The quarter-turn valve knob on an oven's control panel sits sunk into the panel, and this part lines the recess and covers the edge of the hole. From the panel's front face, the hole is 68.5 mm across, a steel bracket lies 16 mm back, and the 53 mm knob reaches 13 mm back; the valve's 12 mm threaded neck comes through the bracket on the same axis, and a nut 6 mm thick and 20.8 mm over its corners clamps this part to the bracket. The bracket takes the valve's torque, so the part sees only the nut's grip, fingers and wiping with alcohol at room temperature; 1,000 are needed a year.

A round cup with a rim is a simple two-part mould, and it gives a finished surface with no seam in plain sight. I mould it in ABS, gated on the rim.

The cup is 16 mm deep, so its 2 mm floor rests on the bracket and the nut clamps it there. The knob then runs 1 mm above the floor and about 2.5 mm clear of the wall. A 12.3 mm hole passes the neck.

The walls slope at about 12°, from 61 mm outside at the floor to 68 mm at the panel. This frees the moulding from its core and opens the recess to fingers and a cloth. Walls stay close to 2 mm, so they cool evenly. The 76 mm rim covers the panel's cut edge by nearly 4 mm all round, and its edges are rounded to 1.5 mm.

The part in OpenSCAD (millimetres):

```openscad
// Knob bezel.

$fn = 192;

BEZEL_D = 76;
CUP_D = 68;
CUP_DEPTH = 16;
PLASTIC = 2;
NECK_D = 12;

RIM_H = 2.5;
RIM_R = 1.5;
FLOOR_R = 0.8;
ARC_STEPS = 16;

function unit(v) = v / norm(v);

// The corner p between a and b, as an arc of radius r.
function rounded(a, p, b, r) =
    let (
        u = unit(a - p),
        v = unit(b - p),
        half = acos(u * v) / 2,
        c = p + unit(u + v) * r / sin(half),
        from = p + u * r / tan(half) - c,
        to = p + v * r / tan(half) - c,
        start = atan2(from[1], from[0]),
        sweep = sign(cross(from, to)) * (180 - 2 * half)
    )
    [for (i = [0 : ARC_STEPS])
        let (t = start + sweep * i / ARC_STEPS)
        c + r * [cos(t), sin(t)]];

module bezel() {
    bore = (NECK_D + 0.3) / 2;
    flange = [BEZEL_D / 2, 0];
    rim_outer = [(BEZEL_D - 0.3) / 2, RIM_H];
    rim_inner = [(CUP_D - 3) / 2, RIM_H];
    floor_outer = [(CUP_D - 10.5) / 2, PLASTIC - CUP_DEPTH];
    floor_inner = [bore, PLASTIC - CUP_DEPTH];

    rotate_extrude()
        polygon(concat(
            [
                [bore, -CUP_DEPTH],
                [(CUP_D - 7) / 2, -CUP_DEPTH],
                [CUP_D / 2, 0],
                flange
            ],
            rounded(flange, rim_outer, rim_inner, RIM_R),
            rounded(rim_outer, rim_inner, floor_outer, RIM_R),
            // Rounds the inside corner about a moulding's floor.
            rounded(rim_inner, floor_outer, floor_inner, FLOOR_R),
            [floor_inner]
        ));
}

bezel();
```
